- Divides the dust side of a robot vacuum's box from the clean side and holds the filter.
- Datum: robot's centre and top face; y forward, z toward the floor. Dust lies below, clean air above.
- Box: a narrow ledge at z 23. Above it the inside is 196.7 × 49.8 mm, centred on y −83; below it, 194.7 × 47.8 mm. A chamfer 1.3 mm deep, 195.8 × 48.9 mm at the ledge, leads the sponge ring in and leaves the plate some 0.3 mm of ledge a side.
- Filter element 130 × 32 × 8.5 mm with a foam pad 2 mm thick on its dust side, both centred on y −83.5.
- A sponge ring, 2 × 2 mm in section, seals against the wall below the ledge, from z 24 to 26, and must be squeezed 0.55 mm.
- The lid's ribs press down at x ±64.6, with their edges at z 21.3.
- Dust enters through the front wall from z 33.5 down, past a flap that swings inward.
- Suction: 3,000 Pa from above, on the whole area if the filter clogs.
- The owner lifts it out by hand and rinses it. 100,000 a year.

A clogged filter is the worst case: 3,000 Pa on 196 × 49 mm lifts the frame with 29 N. The lid's ribs take that. They land 0.2 mm above the plate, over the edges of the filter pocket, where its walls stiffen the frame.

The plate is 1.5 mm thick and 196.4 × 49.5 mm, so it drops in freely. The pocket is 10.5 mm deep, which is the element plus its foam. Its floor ends at z 33.5, level with the top of the dust inlet. Eight windows of 14 × 28 mm open three quarters of the floor, and the 2 mm bars between them carry the foam.

A rim 3 mm high and 1.2 mm thick backs the sponge ring and presses it to the wall. Two tabs, 16 mm wide and 9 mm high, give fingers a hold on the clean side. ABS suits rinsing, and every feature draws along z, so the mould needs no slides.

The part in build123d (millimetres):

```python
"""Filter frame."""

from build123d import *

THIN = 1.5
DRAFT = 0.6
THIN_CORNER = 0.75
BOX_X = 100
BOX_Y = -56.4
DIVIDER_Y, FILTER_SEAT, FILTER_SIZE, FILTER_Y, FILTER_DEPTH = -108, 23, (130, 32), -83.5, 12
SEAL_W, SEAL_T, SEAL_SQUEEZE, LEAD_IN = 2, 2, 0.55, 1  # sponge rings round the dust lid and the filter frame: some 10 N to push each in


def rect(x0, x1, y0, y1, r=0):
    with BuildSketch() as sketch:
        with Locations(((x0 + x1) / 2, (y0 + y1) / 2)):
            Rectangle(abs(x1 - x0), abs(y1 - y0))
        if r:
            fillet(sketch.vertices(), r)
    return sketch.sketch


def rects(w, h, *places, r=0):
    with BuildSketch() as sketch:
        with Locations(*places or [(0, 0)]):
            RectangleRounded(w, h, r) if r else Rectangle(w, h)
    return sketch.sketch


def sides(places):
    return [(side * x, y) for side in (-1, 1) for x, y in places]


def slab(sketch, start, end, plane=Plane.XY):
    with BuildPart() as solid:
        extrude(plane.offset(start) * sketch, amount=end - start, dir=plane.z_dir)
    return solid.part


def drafted(sketch, start, end, angle=DRAFT, plane=Plane.XY):
    """The sketch at start, extruded to end; its sides lean in on the way."""
    neutral = Plane(plane.offset(start).origin, z_dir=plane.z_dir * (end - start))
    solids = slab(sketch, start, end, plane).solids()
    upright = lambda solid: [f for f in solid.faces() if abs(f.normal_at().dot(plane.z_dir)) < 0.01]
    return Part([solid.draft(upright(solid), neutral, angle) for solid in solids])


def edges_at(shape, *levels, axis=Axis.Z):
    """The edges that lie flat at these levels."""
    return [edge for edge in shape.edges() if any(all(abs((edge @ t).dot(axis.direction) - level) < 0.01 for t in (0, 0.4, 1)) for level in levels)]


def dust_outline(wall):
    return rect(wall - BOX_X, BOX_X - wall, DIVIDER_Y + wall - THIN, BOX_Y - wall, max(5.5 - wall, 0.6))


LID_SEAL, FRAME_SEAL = (wall - SEAL_SQUEEZE + SEAL_W for wall in (THIN, THIN + 1.15))  # how far inside the box's outline each ring sits


def seal_rim(inside, z):
    return drafted(dust_outline(inside) - dust_outline(inside + 1.2), z, z + LEAD_IN + SEAL_T)


def filter_pocket(grow=0.0):
    return rects(FILTER_SIZE[0] + 2 * grow, FILTER_SIZE[1] + 2 * grow, (0, FILTER_Y), r=2 + grow)


FILTER_BASE = FILTER_SEAT + FILTER_DEPTH - 3

top = FILTER_SEAT - THIN
with BuildPart() as frame:
    add([slab(dust_outline(THIN + 0.3), top, FILTER_SEAT), drafted(filter_pocket(THIN), FILTER_SEAT, FILTER_BASE + THIN), seal_rim(FRAME_SEAL, FILTER_SEAT)])
    add(drafted(rects(16, 1.3, *sides([(81, FILTER_Y)])), top, top - 9))  # tabs to pull it out by
    fillet([edge for edge in edges_at(frame, top, FILTER_SEAT) if abs(edge.center().X) < 90 and abs(edge.center().Y - FILTER_Y) < FILTER_SIZE[1] / 2 + 2], THIN_CORNER)
    add(drafted(filter_pocket(), top, FILTER_BASE), mode=Mode.SUBTRACT)
    add(slab(rects(14, FILTER_SIZE[1] - 4, *[(16 * k - 56, FILTER_Y) for k in range(8)], r=1), top, 40), mode=Mode.SUBTRACT)

result = frame.part
```
